This part holds three planet gears from one side only and passes their torque to the next stage's sun gear.

- Datum: the plane against which the planets' thrust washers run. The planets lie on the plus side.
- Planet pins: 15 mm, three at 120 degrees on a 63 mm circle, fixed in this part and overhanging on the plus side.
- Sun gear on the axis: external spline, module 1.5, 21 teeth, 25 degree pressure angle, 33 mm outside. Its shoulder is at -14 mm, and a groove for a standard 33 x 1.5 circlip starts at -3 mm. The circlip goes on from the plus side, and its lugs need 44 mm while it is spread.
- Room: a 102 mm bore round it; another turning part at -15 mm. In assembly a ring gear, 92.4 mm inside its teeth, passes over this part.
- Torque 630 Nm at peak; up to 2,400 rpm in oil.
- Quantity: 200 a year.

The pins overhang, so their holes need depth. I use the full 14 mm between the washers' plane and the sun's shoulder, in a plain disc 90 mm across, which leaves 6 mm of metal outside each hole. It is turned from 42CrMo4 bar sold hardened and tempered.

The spline is the hard-worked place. It is 11 mm long, because the circlip must lie behind it. Its teeth touch over 1.9 mm of height, so 630 Nm at 15.55 mm radius gives 40,500 / (21 × 1.9 × 11) = 92 MPa. For that I harden the spline by induction and leave the rest tough.

The pin holes are ground after the hardening, so that heat can't shift them. They are 0.03 mm under the pins' size, for a press fit. On the planet side a recess 44.5 mm wide and 3 mm deep takes the circlip and gives its lugs room while it is spread.

CAD program (FreeCAD, mm):

```python
"""Input carrier. z = 0 is the face on the sun's shoulder; the datum, where the thrust washers run, is at z = 14, and the planets lie beyond it."""

import math

import FreeCAD as App
import Part
from FreeCAD import Vector


def polar(r, angle):
    return Vector(r * math.cos(math.radians(angle)), r * math.sin(math.radians(angle)), 0)


def circle_of(count, r, start=0):
    return [polar(r, start + 360 * k / count) for k in range(count)]


CARRIER_AT = 41
RING1_AT = 55
CHAMFER = 0.5
TIGHT = 0.03
# Teeth: module, count, root, tip
PINION = (1.5, 21, 27.75, 34.5)  # suns and planets
CARRIER_SPLINE = (1.5, 21, 29.2, 33.2)
PRESSURE_ANGLE = 25
PLANET_R = PINION[0] * PINION[1]
PLANETS1 = 3
PIN_D = 15
PIN_HOLE_D = PIN_D - TIGHT
CARRIER_D = 90
CARRIER_T = RING1_AT - CARRIER_AT
CARRIER_HUB_T = 11
CIRCLIP_ROOM_D = 44.5
SPLINE_CHAMFER = 0.3


def half_section():
    outside, room, bore = CARRIER_D / 2, CIRCLIP_ROOM_D / 2, CARRIER_SPLINE[2] / 2
    points = [
        (outside - CHAMFER, 0),
        (outside, CHAMFER),
        (outside, CARRIER_T - CHAMFER),
        (outside - CHAMFER, CARRIER_T),
        (room + CHAMFER, CARRIER_T),
        (room, CARRIER_T - CHAMFER),
        (room, CARRIER_HUB_T),
        (bore + SPLINE_CHAMFER, CARRIER_HUB_T),
        (bore, CARRIER_HUB_T - SPLINE_CHAMFER),
        (bore, SPLINE_CHAMFER),
        (bore + SPLINE_CHAMFER, 0),
    ]
    return Part.Face(Part.makePolygon([Vector(r, 0, z) for r, z in points + points[:1]]))


def flank(teeth, points=3):
    """(radius, half angle) up an involute flank."""
    module, count, root, tip = teeth
    pitch_r, alpha = module * count / 2, math.radians(PRESSURE_ANGLE)
    base_r = pitch_r * math.cos(alpha)
    at_base = (math.pi * module / 2) / (2 * pitch_r) + math.tan(alpha) - alpha
    low = max(base_r, root / 2)
    radii = [low + (tip / 2 - low) * k / (points - 1) for k in range(points)]
    rolls = [math.acos(min(base_r / r, 1)) for r in radii]
    return [(r, math.degrees(at_base - math.tan(roll) + roll)) for r, roll in zip(radii, rolls)]


def toothed(teeth):
    """The outline of a toothed wheel, with a tooth on +x."""
    module, count, root, tip = teeth
    side, pitch = flank(teeth), 360 / count
    foot = side[0][1]
    edges = []
    for k in range(count):
        turn = k * pitch
        up = [polar(r, turn - half) for r, half in side]
        down = [polar(r, turn + half) for r, half in side[::-1]]
        land = [polar(root / 2, turn + angle) for angle in (foot, pitch / 2, pitch - foot)]
        for arc in (up, (up[-1], polar(tip / 2, turn), down[0]), down, land):
            edges.append(Part.Arc(*arc).toShape())
    return Part.Face(Part.Wire(edges))


carrier = half_section().revolve(Vector(0, 0, 0), Vector(0, 0, 1), 360)
carrier = carrier.cut(toothed(CARRIER_SPLINE).extrude(Vector(0, 0, CARRIER_HUB_T)))
for at in circle_of(PLANETS1, PLANET_R):
    carrier = carrier.cut(Part.makeCylinder(PIN_HOLE_D / 2, CARRIER_T + 2, at - Vector(0, 0, 1)))

result = carrier
Part.show(result)
```
